A door lock's chassis sits in a 54 mm bore, and this piece spans the bore on the inside face of the door so that two screws can pull the chassis tight; 100,000 are needed a year. Measured from the knob axis and the door's face, the M5 countersunk screws, with 9.3 mm heads, stand at (-15.1, -13.1) and (15.1, 13.1) mm, and are tightened with a hand screwdriver. A threaded collar 26.9 mm across passes through the middle, and a covering rose leaves 3.3 mm of height out to a radius of 32 mm.

The screws pull 20 mm from the axis while the door only supports the piece beyond 27 mm, so it is bent like a bridge. I use 1.5 mm S355, because soft sheet would dish sooner.

The disc is 63 mm across. Its outer rim lies flat on the wood from a radius of about 29 mm, clear of the bore's edge, and the centre is raised 1.5 mm. That shallow step stiffens the plate, and at 3 mm the whole stays under the rose. The centre hole is 27.5 mm, for the collar.

Each screw hole is 7.6 mm with a 90 degree countersink to 9.8 mm. The sheet is thinner than the screw head, so the head's cone passes on through the hole. Two spare 5.5 mm holes with split edges lie 21 mm out. The plate is blanked, drawn in one step, countersunk, tumbled and zinc plated.

CAD program (FreeCAD, mm):

```python
"""Mounting plate."""

from math import atan2, cos, radians, sin, tan

import FreeCAD as App
import Part
from FreeCAD import Vector

LINER_T = 2
PLATE_R, PLATE_T, PLATE_STEP_R, PLATE_RISE, PLATE_HOLE, PLATE_HOLE_X = 31.5, 1.5, 29, 1.5, 5.5, 21
SCREW_R, SCREW_ANGLE, PLATE_SCREW_HOLE, PLATE_SINK = 20, 139, 7.6, 9.8
HUB_D = 24
HUB_PITCH = 1
SCREWS = [(s * SCREW_R * cos(radians(SCREW_ANGLE)), -s * SCREW_R * sin(radians(SCREW_ANGLE))) for s in (1, -1)]

LINER_BORE = HUB_D - 1.1 * HUB_PITCH  # as drawn, before it is threaded
PLATE_BORE = LINER_BORE + 2 * LINER_T + 0.6
PLATE_TOP = PLATE_RISE + PLATE_T

# The step in the sheet: a short slope between two bends
STEP_RUN, BEND_R = 2, 1.5
SLOPE = atan2(PLATE_RISE, STEP_RUN)
TRIM = BEND_R * tan(SLOPE / 2)  # from a corner to the end of its bend
STEP_IN = PLATE_STEP_R - STEP_RUN

# An unused hole on each side, with six short splits round its edge
SPARE_HOLES = [(PLATE_HOLE_X, 0), (-PLATE_HOLE_X, 0)]

# Bend centres, in the XZ plane
upper = Vector(STEP_IN - TRIM, 0, PLATE_RISE - BEND_R)
lower = Vector(PLATE_STEP_R + TRIM, 0, BEND_R)


def bend(centre, radius):
    """Arc from the vertical through the centre round to the normal of the slope."""
    start, middle, end = [centre + Vector(sin(a), 0, cos(a)) * radius for a in (0, SLOPE / 2, SLOPE)]
    return Part.Arc(start, middle, end).toShape()


under_bend = bend(upper, BEND_R)
foot_bend = bend(lower, -BEND_R)
top_bend = bend(upper, BEND_R + PLATE_T)


def end_points(edge):
    return edge.valueAt(edge.FirstParameter), edge.valueAt(edge.LastParameter)


under_start, under_end = end_points(under_bend)
foot_end, foot_start = end_points(foot_bend)
top_end, top_start = end_points(top_bend)

profile = Part.Wire([
    Part.makeLine(Vector(PLATE_BORE / 2, 0, PLATE_RISE), under_start),
    under_bend,
    Part.makeLine(under_end, foot_start),
    foot_bend,
    Part.makeLine(foot_end, Vector(PLATE_R, 0, 0)),
    Part.makeLine(Vector(PLATE_R, 0, 0), Vector(PLATE_R, 0, PLATE_T)),
    Part.makeLine(Vector(PLATE_R, 0, PLATE_T), Vector(PLATE_STEP_R + TRIM, 0, PLATE_T)),
    Part.makeLine(Vector(PLATE_STEP_R + TRIM, 0, PLATE_T), top_start),
    top_bend,
    Part.makeLine(top_end, Vector(PLATE_BORE / 2, 0, PLATE_TOP)),
    Part.makeLine(Vector(PLATE_BORE / 2, 0, PLATE_TOP), Vector(PLATE_BORE / 2, 0, PLATE_RISE)),
])
plate = Part.Face(profile).revolve(Vector(0, 0, 0), Vector(0, 0, 1), 360)

for x, y in SPARE_HOLES:
    plate = plate.cut(Part.makeCylinder(PLATE_HOLE / 2, PLATE_TOP + 2, Vector(x, y, -1)))
    for a in range(0, 360, 60):
        split = Part.makeCylinder(0.6, PLATE_TOP + 2, Vector(x - PLATE_HOLE / 2, y, -1))
        plate = plate.cut(split.rotated(Vector(x, y, 0), Vector(0, 0, 1), a))

for x, y in SCREWS:
    plate = plate.cut(Part.makeCylinder(PLATE_SCREW_HOLE / 2, PLATE_TOP + 2, Vector(x, y, -1)))
    sink_depth = PLATE_SINK / 2 / tan(radians(90 / 2))
    plate = plate.cut(Part.makeCone(0, PLATE_SINK / 2, sink_depth, Vector(x, y, PLATE_TOP - sink_depth)))

result = plate
Part.show(result)
```
